Two wheels lift a 300 kg trolley so that it can be turned by hand. Their axle sits in eccentric cams, and one bracket under each side beam carries a cam.

Measured from the cam's axis along the beam, and from the beam's underside and outer side:
- The beam is 40 mm wide with 5 mm corner radii. M10 bolts pass down through its middle at 120 mm to each side.
- The cam is 44 mm in diameter and turns by hand, greased, with its axis 147 mm below the beam. Its collar starts 10.3 mm outside the beam.
- A lever on the cam rests on the heads of M8 screws, 45 mm to each side and 172.5 mm down.
- Load: 1,500 N upward at the cam.
- The floor is 260 mm below the beam; keep 50 mm clear.
- Wet concrete, 80 pieces a year.

The bracket has to bring a load from outside the beam to bolts in its middle, and serve as the cam's bearing. One angle, laser-cut and folded from 6.35 mm S235, does this without welding.

The 50 mm flange lies under the beam. The upright plate's outer face stands 10 mm outside the beam, just inside the cam's collar. Its middle is 12 mm from where the beam's flat begins, so 1,500 N bends the flange with 18 N m. A notch 110 mm wide leaves 230 mm of flange, and the stress is 12 MPa.

The bore is 44.4 mm. Bearing pressure is 1,500 / (44 × 6.35) = 5.4 MPa, low enough for a greased bore turned by hand. I zinc the part, since paint would fill that clearance and then wear off.

The plate tapers from 340 mm to a foot 100 mm wide, which still holds both M8 threads. It ends 73 mm above the floor.

The model, in FreeCAD:

```python
"""Wheel bracket. The origin lies on the top outer corner; the flange goes under the side beam toward +y."""

import FreeCAD as App
import Part
from FreeCAD import Vector

Y = Vector(0, 1, 0)
Z = Vector(0, 0, 1)
SIDES = (-1, 1)  # toward the bracket's two ends, along the beam
CLEAR = {3: 3.4, 4: 4.5, 5: 5.5, 6: 6.6, 8: 9, 10: 11, 12: 13.5, 14: 15.5}
STEEL_PLATE, STEEL_PLATE_R = 6.35, 7
BEAM_WIDE = 40
HALF = 335  # half the width
BEAM_Z = 260  # underside
BEAM_Y = HALF - BEAM_WIDE / 2
BRACKET_Y, BRACKET_LENGTH, BRACKET_BOLT, BRACKET_FLANGE = 345, 340, 120, 50
BRACKET_SHOULDER, BRACKET_FOOT, BRACKET_NOTCH = 60, 100, (110, 22)
CAM_Z = 113
CAM_D = 44
LEVER_W = 25
LEVER_STOP = 48
PAST_CENTRE = 8


def pierce(shape, spots, along, d, depth):
    return shape.cut([Part.makeCylinder(d / 2, depth, at, along) for at in spots])


def fold(points, thick, r, span):
    """Folded sheet: an angle whose outer faces run through points (y, z), and it spans these limits along x."""
    (flange, top), (back, _), (_, bottom) = points
    x = min(span)
    section = Part.makePolygon([
        Vector(x, flange, top),
        Vector(x, back, top),
        Vector(x, back, bottom),
        Vector(x, back + thick, bottom),
        Vector(x, back + thick, top - thick),
        Vector(x, flange, top - thick),
        Vector(x, flange, top),
    ])
    sheet = Part.Face(section).extrude(Vector(abs(span[1] - span[0]), 0, 0))
    middle = sum(span) / 2
    inner = Vector(middle, back + thick, top - thick)
    outer = Vector(middle, back, top)
    for corner, radius in ((inner, r), (outer, r + thick)):
        edges = [e for e in sheet.Edges if e.CenterOfMass.distanceToPoint(corner) < 0.01]
        sheet = sheet.makeFillet(radius, edges)
    return sheet


LEVER_REST = App.Rotation(Z, -PAST_CENTRE).multVec(Vector(LEVER_STOP, -(LEVER_W + 13) / 2, 0))  # the head of an M8 cap screw, from the cam's axis
WHEEL_BRACKET_HOLES = [Vector(s * LEVER_REST.x, 0, CAM_Z - BEAM_Z + LEVER_REST.y) for s in SIDES]  # tapped M8

half, cam = BRACKET_LENGTH / 2, CAM_Z - BEAM_Z
bottom = cam - 40
bracket = fold([(BRACKET_FLANGE, 0), (0, 0), (0, bottom)], STEEL_PLATE, STEEL_PLATE_R, (-half, half))

front, through = -BRACKET_FLANGE, 2 * BRACKET_FLANGE
cuts = []
for s in SIDES:
    corner = Part.makePolygon([
        Vector(s * half, front, -BRACKET_SHOULDER),
        Vector(s * half, front, bottom),
        Vector(s * BRACKET_FOOT / 2, front, bottom),
        Vector(s * half, front, -BRACKET_SHOULDER),
    ])
    cuts.append(Part.Face(corner).extrude(Y * through))
cuts.append(Part.makeCylinder(CAM_D / 2 + 0.2, through, Vector(0, front, cam), Y))
notch = Part.makeBox(BRACKET_NOTCH[0], through, 2 * BRACKET_NOTCH[1], Vector(-BRACKET_NOTCH[0] / 2, front, -BRACKET_NOTCH[1]))
cuts.append(notch.makeFillet(6, [e for e in notch.Edges if e.BoundBox.YLength > 1]))
bracket = bracket.cut(cuts)

bracket = pierce(bracket, [Vector(s * BRACKET_BOLT, BRACKET_Y - BEAM_Y, 0) for s in SIDES], -Z, CLEAR[10], STEEL_PLATE)
bracket = pierce(bracket, WHEEL_BRACKET_HOLES, Y, 8, STEEL_PLATE)

result = bracket
Part.show(result)
```
